Front cover of a laser gel imager, with power button and status lights; no light may reach the chamber behind. 250 a year. (x, y, z): mm from centreline, front, bench.
- Body 750 wide, underside z 15; side panels start at y 89, the top cover at z 365. The cover's 2.5 mm lip hangs to z 360, 1.5 mm behind the front wall left of the grip and 1.5 mm inside the left wall.
- Tray lip, 6.5 mm holes: (±330, 88, 29).
- Stage plate, top z 247, M4 threads: (±330, 68).
- Bed plate, under the top cover: x -104…366, from y 36 back, z 355…365.
- Panels hook on at (±360, 88, 330), in slots 8.5 x 11.5 tall.
- Grips of deck and lid, one above the other: x -36…371, y -12…33, z 350…396. A raised surround, 16 mm wide, frames them below, left and above, over fascia, top cover and lid.
- Button ring, 33 mm: (-309, 22, 108); its board, 68 x 50, at y 51, M4 at x ±27.
- Sixteen 3 mm light pipes, 10.2 apart, centred (-247, 0, 353.5); board, 180 x 32, at y 16, z 343.5, M4 at x 0/±83, 6 lower.
- 50 N on the button; ethanol wipes.

At 250 a year a steel mould for a 750 mm cover does not pay, so the fascia is polyurethane cast in a soft tool and painted. It is a 5 mm shell, open at the back and top, and everything inside draws out backward, but for two notches that make room for the grip's right end, one 1.5 mm deep in the right wall and one 4 mm deep in the top of the light lip beside it; both draw forward through the cut-out.

Castings this long scatter by a millimetre or more, so the fixings have play. Two inserts meet the tray's wide holes. Two 8 mm lugs rest on the stage plate, with 6.5 mm slots for M4 screws. The slots are open to the rear, as closed vertical holes would lock in the tool.

Tapered pegs, 8 mm at the root, hold the side panels' front edges sideways; the panels stand on the tray, as the slots leave 1.75 mm above and below each peg. Lips 2.5 mm thick reach 5 mm behind the panels' front edges and stop light at the joints.

The boards screw to inserts in 12 mm bosses; a 50 N press puts 25 N on each of the button's two. A 2.5 mm shroud under each board's edge keeps the lamps' light out of the chamber. The top edge is cut out round the grip with 0.5 mm of room. Left open, that room would be a slit 0.5 mm high and 407 mm long under the grip, straight into the chamber, and light from the gap under the lid would fall in past the grip's ends. So the lower grip's designer is asked for a groove 4 mm deep: 5 mm wide along the underside and up both ends, at y 0…5, then 8 mm wide back along both ends, at z 362…370. A 6 mm thick strip of soft black foam is glued into it and runs 2 mm past the grip's back. It stands 2 mm proud and presses on the edges of fascia and top cover, even where the castings' scatter widens the room to 1.5 mm.

The top cover has no lip inside the right wall, and behind the grip the 0.5 mm joint there would let light in past the bed plate's edge. A strip of the same foam, 10 mm tall and 6 mm thick, is glued inside that wall at y 34…88. It stands 3 mm above the wall's top edge, where the cover presses on it, and the bed plate squeezes it to 4 mm.

The part in CadQuery (millimetres):

```python
"""Fascia."""

import cadquery as cq


def about(middle, half):
    return middle - half, middle + half


def row(middle, pitch, count):
    return [middle + pitch * (k - (count - 1) / 2) for k in range(count)]


def slab(xs, ys, zs):
    """A box between the given faces."""
    size = [max(span) - min(span) for span in (xs, ys, zs)]
    return cq.Workplane("XY").box(*size, centered=False).translate((min(xs), min(ys), min(zs)))


def rods(points, y, d, length):
    """Round bars at the given x and z, that run from y to the front, or to the back if their length is negative."""
    return cq.Workplane("XZ", origin=(0, y, 0)).pushPoints(points).circle(d / 2).extrude(length)


HALF = 375
BOTTOM = 15
SEAM = 365
WALL, GAP, EDGE = 5, 0.5, 3  # cast wall, shut line, edge radius
FASCIA_DEPTH, FACE_Y, CHIN_Y = 88, 22, 58
BAND_Z, STEP_Z, CHIN_Z, CREASE = 309, 284, 83, 8
BOSS, INSERT_D, INSERT_L = 12, 5, 8  # bosses with cast-in M4 inserts
LIP, LIP_H, CAST_PLAY = 2.5, 5, 1.5  # light traps behind the seams, and room for the castings' scatter
FLOAT_D = 6.5
GRIP_X = (-36, 371)
GRIP_Y = (-12, 79)
GRIP_Z = (350, 396)
BEZEL, BEZEL_R, BEZEL_SLOPE = 16, 20, 20
LID_WALL = 4
BUTTON_X = -309
BUTTON_Z = 108
RING_D = 33
BUTTON_BOARD_Y = 51
LIGHTS = 16
LIGHT_PITCH = 10.2
LIGHTS_X = -247
LIGHTS_Z = 353.5
PIPE_D = 3
STATUS_BOARD_Y, STATUS_DROP = 16, 10
BUTTON_BOARD = (68, 50)
STATUS_BOARD = (180, 32)
FLANGE = 25
PANEL_SCREW_X = 360
PEG_Z, PEG_D, PEG_L, PANEL_Y = 330, 8, 6, FASCIA_DEPTH + 1  # each side panel hooks on a peg of the fascia and swings in
FASCIA_X, FASCIA_FOOT_Z, FASCIA_LUG_Y, FASCIA_LUG_T = 330, 29, 68, 8  # the fascia is screwed to the tray's lip, and by two lugs to the base plate
PLATE_T = 10
BASE_Z = 247
FASCIA_INSERTS = [(x, FASCIA_FOOT_Z) for x in about(0, FASCIA_X)]
BUTTON_INSERTS = [(x, BUTTON_Z) for x in about(BUTTON_X, 27)]
STATUS_INSERTS = [(x, LIGHTS_Z - STATUS_DROP - 6) for x in row(LIGHTS_X, 83, 3)]
LIGHT_PIPES = [(x, LIGHTS_Z) for x in row(LIGHTS_X, LIGHT_PITCH, LIGHTS)]
GRIP_BACK = 33  # behind this the grips are thin plates


def bezel(zs):
    """The slice of the raised surround of the grips that lies between two heights."""
    xs, heights = (GRIP_X[0] - BEZEL, GRIP_X[1]), (GRIP_Z[0] - BEZEL, GRIP_Z[1] + BEZEL)
    outline = (
        cq.Sketch()
        .push([(sum(xs) / 2, sum(heights) / 2)])
        .rect(xs[1] - xs[0], heights[1] - heights[0])
        .reset()
        .vertices("<X")
        .fillet(BEZEL_R)
        .reset()
    )
    raised = cq.Workplane("XZ").placeSketch(outline).extrude(-GRIP_Y[0], taper=BEZEL_SLOPE)
    root = cq.Workplane("XZ").placeSketch(outline).extrude(-LID_WALL)
    return raised.union(root).intersect(slab(about(0, HALF), GRIP_Y, zs))


def grip_block(play=0):
    """Both grips; with play, their room."""
    return (
        slab((GRIP_X[0] - play, GRIP_X[1] + play), (GRIP_Y[0], GRIP_BACK + play), (GRIP_Z[0] - play, GRIP_Z[1] + play))
        .faces("<X")
        .edges("|Y")
        .fillet(EDGE + play)
    )


def fascia_profile(wall=0):
    top, back = SEAM - GAP + wall, FASCIA_DEPTH + wall
    points = [(0, top), (0, BAND_Z), (FACE_Y, STEP_Z), (FACE_Y, CHIN_Z), (CHIN_Y, BOTTOM), (back, BOTTOM), (back, top)]
    profile = (
        cq.Sketch()
        .polygon(points + points[:1])
        .vertices(cq.selectors.BoxSelector((-1, 0, -1), (FASCIA_DEPTH - 1, GRIP_Z[0], 1)))
        .fillet(CREASE)
        .reset()
    )
    if wall:
        profile = profile.wires().offset(-wall, mode="i").reset()
    return profile


def shroud(size, x, y, z):
    ring = (
        cq.Sketch()
        .rect(*size)
        .vertices()
        .fillet(EDGE)
        .reset()
        .rect(size[0] - 2 * LIP, size[1] - 2 * LIP, mode="s")
    )
    return cq.Workplane("XZ", origin=(x, y, z)).placeSketch(ring).extrude(BUTTON_BOARD_Y)


fascia = (
    cq.Workplane("YZ", origin=(-HALF, 0, 0))
    .placeSketch(fascia_profile())
    .extrude(2 * HALF)
    .faces("<X or >X")
    .edges()
    .filter(lambda e: e.Center().y < FASCIA_DEPTH - GAP and e.Center().z < GRIP_Z[0])
    .fillet(EDGE)
)

cavity = cq.Workplane("YZ", origin=(WALL - HALF, 0, 0)).placeSketch(fascia_profile(WALL)).extrude(2 * (HALF - WALL))
for side, (x, z) in zip((-1, 1), FASCIA_INSERTS):
    trap_x = side * (HALF - FLANGE - LIP)
    cavity = (
        cavity.cut(slab(about(x, BOSS / 2), (0, FASCIA_DEPTH), (BOTTOM, z + BOSS / 2)))
        .cut(slab((x - side * BOSS, side * HALF), (0, FASCIA_LUG_Y + BOSS), (BASE_Z, BASE_Z + FASCIA_LUG_T)))
        .cut(slab((trap_x, side * HALF), (0, FASCIA_DEPTH), about(PEG_Z, BOSS / 2)))
        .cut(slab(about(trap_x, LIP / 2), (0, FASCIA_DEPTH), (BASE_Z, SEAM - PLATE_T - CAST_PLAY)))
    )
cavity = cavity.cut(rods(BUTTON_INSERTS, BUTTON_BOARD_Y, BOSS, BUTTON_BOARD_Y))
cavity = cavity.cut(rods(STATUS_INSERTS, STATUS_BOARD_Y, BOSS, BUTTON_BOARD_Y))
# shrouds keep the lamps' light out of the chamber
cavity = cavity.cut(shroud(BUTTON_BOARD, BUTTON_X, BUTTON_BOARD_Y, BUTTON_Z))
cavity = cavity.cut(shroud(STATUS_BOARD, LIGHTS_X, STATUS_BOARD_Y, LIGHTS_Z - STATUS_DROP))
fascia = fascia.cut(cavity)

for x in about(0, FASCIA_X):
    fascia = fascia.cut(slab(about(x, FLOAT_D / 2), (FASCIA_LUG_Y - FLOAT_D / 2, FASCIA_DEPTH), (BASE_Z, BASE_Z + FASCIA_LUG_T)))
for x in about(0, PANEL_SCREW_X):
    peg = cq.Solid.makeCone(PEG_D / 2, PEG_D / 2 - GAP, PEG_L, cq.Vector(x, FASCIA_DEPTH, PEG_Z), cq.Vector(0, 1, 0))
    fascia = fascia.union(cq.Workplane(obj=peg))
for side in (-1, 1):  # light traps behind the side panels' shut lines
    fascia = fascia.union(slab(about(side * (HALF - FLANGE - LIP), LIP / 2), (FASCIA_DEPTH, PANEL_Y + LIP_H), (BASE_Z, SEAM - PLATE_T - CAST_PLAY)))

fascia = (
    fascia.union(bezel((BAND_Z, SEAM - GAP)))
    .cut(grip_block(play=GAP))  # foam in the lower grip presses on these edges and keeps light out
    .cut(rods(FASCIA_INSERTS, FASCIA_DEPTH, INSERT_D, INSERT_L))
    .cut(rods(BUTTON_INSERTS, BUTTON_BOARD_Y, INSERT_D, INSERT_L))
    .cut(rods(STATUS_INSERTS, STATUS_BOARD_Y, INSERT_D, INSERT_L))
    .cut(rods(LIGHT_PIPES, 0, PIPE_D + 0.06, -WALL))
    .cut(rods([(BUTTON_X, BUTTON_Z)], FACE_Y, RING_D + 0.4, -WALL))
)

result = fascia
```
